One of two front uprights on a hand-pushed mapping cart. It joins the base to the instrument deck above it.

- Datum: the middle of the foot. A base rail lies against the inner face with its centre 20 mm up, a deck rail with its centre 875 mm up. Both are 40 mm tall.
- At each of these heights one corner bracket bears on the front face and one on the rear face. Each is 38 mm tall, with an M8 screw on the post's centre line.
- The screws enter bought nuts with a neck 7.8 mm wide and wings 16 mm wide, which lie 4.3 to 10.3 mm below the face. Their height must stay adjustable.
- A bought cap, 40 x 40 mm with a 6.9 mm peg 10 mm long, closes the top.
- Load: 150 N downward, and 50 N fore and aft at the deck rail.
- Dry, dusty rooms. Two a year.

Nuts that slide to any height and pull from inside need an undercut slot along the whole post. Standard 40 x 40 slot profile in 6063-T6 has one in every face, so the post is simply sawn to length and anodised, with no drilling.

The slot is 8.2 mm wide at the mouth, then 20 mm behind lips 4.3 mm thick, and 12.2 mm deep, which leaves 1.9 mm under the nut. The 6.8 mm core hole grips the cap's peg.

The length is 900 mm. The upper brackets end at 894 mm and the deck rail at 895 mm, so the cap sits clear above both.

Taken as a free cantilever, 50 N at 855 mm above the base rail gives 43 N m. With a section modulus of about 5 cm³ that is under 10 MPa, so stiffness and the fittings decide the section, not strength.

The part in CadQuery (millimetres):

```python
"""Front post."""

import cadquery as cq

PROFILE, PROFILE_R = 40, 4
SLOT, LIP, CHAMBER, SLOT_DEPTH, CORE = 8.2, 4.3, 20, 12.2, 6.8
VOID = 6
VOID_AT = 15
FRONT_POST = 900
HALF = PROFILE / 2

length = FRONT_POST

part = cq.Workplane("XY").rect(PROFILE, PROFILE).extrude(length).edges("|Z").fillet(PROFILE_R)

root, shoulder = HALF - SLOT_DEPTH, HALF - 8
flank = [
    (HALF, SLOT / 2),
    (HALF - LIP, SLOT / 2),
    (HALF - LIP, CHAMBER / 2),
    (shoulder, CHAMBER / 2),
    (root, CHAMBER / 2 - shoulder + root),
]
slot = (
    cq.Workplane("XY")
    .polyline(flank + [(u, -v) for u, v in flank[::-1]])
    .close()
    .extrude(length)
)
for angle in (0, 90, 180, 270):
    part = part.cut(slot.rotate((0, 0, 0), (0, 0, 1), angle))

core = cq.Workplane("XY").circle(CORE / 2).extrude(length)
voids = (
    cq.Workplane("XY")
    .rarray(2 * VOID_AT, 2 * VOID_AT, 2, 2)
    .rect(VOID, VOID)
    .extrude(length)
    .edges("|Z")
    .fillet(1.5)
)

result = part.cut(core).cut(voids)
```
